- Sits under the motor of a micro servo. It keeps the live terminals off the metal floor, and closes the gap at the motor's foot against dust from a window in the case.
- Well in the floor: a round of radius 3.05 about the motor's axis, joined by tangents to a round of radius 1.55, 4.0 away.
- Motor: 6.0 diameter; its lower end stands 0.5 above the floor of the well. Height may vary a little from one servo to the next.
- Terminals: two, 0.1 thick, under the motor's end, reaching 3.7 from its axis into the narrow part of the well.
- It must stay in place while the case is closed from below.
- 1,500 a year.

The pad has to insulate, seal and take up differences in height, so it must be soft. Closed-cell foam does all three, and it does not let dust through as open cells would.

It is 0.8 mm thick. The motor presses it to 0.5 mm, a little over a third, so it still touches when the motor stands slightly high. Over the terminals it is pressed to 0.4 mm.

A plain disc would leave the terminals bare above the metal. The pad therefore fills the whole well: a teardrop 8.6 mm long and 6.1 mm wide. This shape also fits only one way round.

It is cut from self-adhesive tape on a steel-rule die. The adhesive holds it in the well while the case is turned and closed. The outline has no inner corners, which suits the bent rule.

CAD program (OpenSCAD, mm):

```openscad
// Motor pad. Closes the foot of the window, and keeps the motor's terminals off the floor

$fn = 96;

MOTOR_ROOM_D = 6.1;
PAD_T = 0.8;
PAD_TAB = 4.0;
PAD_TAB_R = 1.55;

// Two circles and the tangents between them.
module teardrop(big, big_r, small, small_r) {
    hull() {
        translate(big) circle(r = big_r);
        translate(small) circle(r = small_r);
    }
}

// Round the motor's foot and its terminals.
module well_plan(centre = [0, 0]) {
    teardrop(centre, MOTOR_ROOM_D / 2, centre - [PAD_TAB, 0], PAD_TAB_R);
}

module pad() {
    linear_extrude(height = PAD_T) well_plan();
}

pad();
```
